- Passes a motor-driven push from inside a pipette's handle to the outer collar that strips the tip: 4 mm down, 30 N, then back up by spring.
- Datum: the handle's lower rim on the axis; z up.
- Handle mouth: 20.3 diameter, 5.5 deep. The rim stops the upward return; it has a gate mark near x 11, y 0.
- Guide tube inside: about 14.8 diameter, two slots 3 wide along ±y, closed at z -1.5. The slot ends must stop the stroke. A flange on the tube has its top at z -12.
- Two drive lugs, 2.8 wide and reaching 6.8 from the axis, come down the slots on a rod of 8.8 diameter and make contact at z 5.
- Return spring: 17 outside, standing on the flange, 14.5 long at rest.
- Collar: internal M25 x 1 thread from z -7.5 to -1, removed by hand for cleaning.
- Yearly: 10,000.

The push starts inside a slotted tube and ends outside it, so the slide is a ring with two inward keys. They are 2.7 mm square in the 3 mm slots and 2.5 mm high. Their tops meet the drive lugs at z 5. Their undersides are at z 2.5, so they land on the slot ends after exactly 4 mm. The same keys stop the ring from turning while the collar is unscrewed.

Acetal slides without grease on tube and handle. The neck, 20 mm across, runs in the mouth with 0.15 mm a side. Below it a shoulder 22 mm across rests against the rim, with a 0.3 mm relief for the gate mark.

Inside, a recess 17.4 mm wide takes the spring's top at z 2.5. The lower 6.5 mm carries the M25 thread; the lowest 5 mm are bored out to 22 mm, for a wall of 1.5 mm at the thread's crests and about 0.8 mm under its roots. Its lower end still clears the flange by 0.5 mm at full stroke.

The model, in CadQuery:

```python
"""Ejector slide. The origin is on the axis at its lower end, 7.5 mm below the handle's rim; z up."""

from math import radians, tan
import cadquery as cq

DRAFT = 0.6
SIDES = (-1, 1)
HANDLE_Z = 214
SLIDE_Z = 206.5
COLLAR_THREAD = 25
SLOT_W = 3
SLIDE_L, SLIDE_THREAD_L, SLIDE_SEAT = 12.5, 6.5, 10


def lean(length):
    return length * tan(radians(DRAFT))


r, stop = COLLAR_THREAD / 2, HANDLE_Z - SLIDE_Z
slide = (
    cq.Workplane("XZ")
    .polyline([
        (r, 0), (r, SLIDE_THREAD_L), (11.05, SLIDE_THREAD_L), (11, stop), (10, stop), (10 - lean(5), SLIDE_L), (7.65, SLIDE_L),
        (7.6, SLIDE_SEAT), (8.7, SLIDE_SEAT), (8.8, 5), (11, 5), (11.1, 0),
    ])
    .close()
    .revolve(360, (0, 0), (0, 1))
)
ribs = (
    cq.Workplane("XY", origin=(0, 0, SLIDE_L))
    .pushPoints([(0, s * 6.5) for s in SIDES])
    .rect(SLOT_W - 0.3, 2.7)
    .extrude(SLIDE_SEAT - SLIDE_L)
)
# clears the gate mark on the handle's rim
gate = cq.Workplane("XY", origin=(11, 0, stop)).rect(1.8, 3.4).extrude(-0.3, taper=DRAFT)

result = slide.union(ribs).cut(gate)
```
